Function: joins a sack gripper to a robot's tool flange, so that it can be taken off and put back in the same place.

Positions from the flange's centre and face:
- Flange to ISO 9409-1-125-6-M10: six M10 threads on a 125 circle, an 80 H7 recess 8 deep, a 10 mm dowel hole at x = 62.5.
- Below hang two aluminium beams, 40 wide, centred on y = ±70. Their upper faces lie 20 mm under the flange.
- At x = ±95 in each beam a 14 mm steel sleeve stands 4.9 mm out of that face. An M8 screw comes up through each sleeve.
- A hose and a cable pass the centre and need 35 mm.

Gripper and sack weigh up to 110 kg, and the flange turns them with up to 1 kN·m. Dusty air. Yearly number: 500.

The plate has only 20 mm between flange and beams. In that depth it must sink six M10 heads and hold four M8 threads that are loosened at every gripper change. S355 does this with some reserve: 9.5 mm remain under each M10 head, and 15 mm of thread above each sleeve.

It is milled from plate in two set-ups and zinc plated. On top a 79.96 spigot, 4 high, centres it in the flange's recess, and a pressed-in dowel sets the angle. The dowel stands on a floor with a 5 mm hole, so it can be driven out.

Underneath, four 14 mm sockets, 5 deep, take the sleeves, which locate the beams like ring dowels. At 1 kN·m each M10 must hold 1000 / (6 x 0.0625) = 2.7 kN by friction. The plate measures 230 x 190, and a 44 mm bore lets the lines through.

The part in CadQuery (millimetres):

```python
"""Gripper mount."""

import cadquery as cq

CLEARANCE = {3: 3.2, 4: 4.5, 5: 5.5, 6: 6.6, 8: 9, 10: 11, 12: 13.5, 20: 22}
LEAD_IN = 1

MOUNT, MOUNT_PLATE, MOUNT_PILOT, MOUNT_BORE, PLATE_CORNER = (230, 190), 20, (79.96, 4), 44, 12
TOOL_DOWEL = [(62.5, 0)]
BEAM_Y = 70
SLEEVE_BORE = 14
SLEEVE_SOCKET = 5

mount = (
    cq.Workplane("XY")
    .rect(*MOUNT)
    .extrude(-MOUNT_PLATE)
    .edges("|Z")
    .fillet(PLATE_CORNER)
)

# pilot and bore, both with a lead-in
mount = (
    mount.faces(">Z")
    .workplane(origin=(0, 0, 0))
    .circle(MOUNT_PILOT[0] / 2)
    .extrude(MOUNT_PILOT[1])
    .faces(">Z")
    .workplane(origin=(0, 0, 0))
    .hole(MOUNT_BORE)
    .faces(">Z")
    .edges()
    .chamfer(LEAD_IN)
)

# tool bolts, heads sunk in the underside
mount = (
    mount.faces("<Z")
    .workplane(origin=(0, 0, 0))
    .polarArray(125 / 2, 30, 360, 6)
    .cboreHole(CLEARANCE[10], 18, 10.5)
)

# M8 beam bolts, with sockets for the sleeves
mount = (
    mount.faces("<Z")
    .workplane(origin=(0, 0, 0))
    .rarray(2 * 95, 2 * BEAM_Y, 2, 2)
    .cboreHole(8, SLEEVE_BORE, SLEEVE_SOCKET)
)

# the dowel stands on a floor with a hole for a drift
mount = (
    mount.copyWorkplane(cq.Workplane("XY"))
    .pushPoints(TOOL_DOWEL)
    .cboreHole(5, 10, 12)
)

result = mount
```
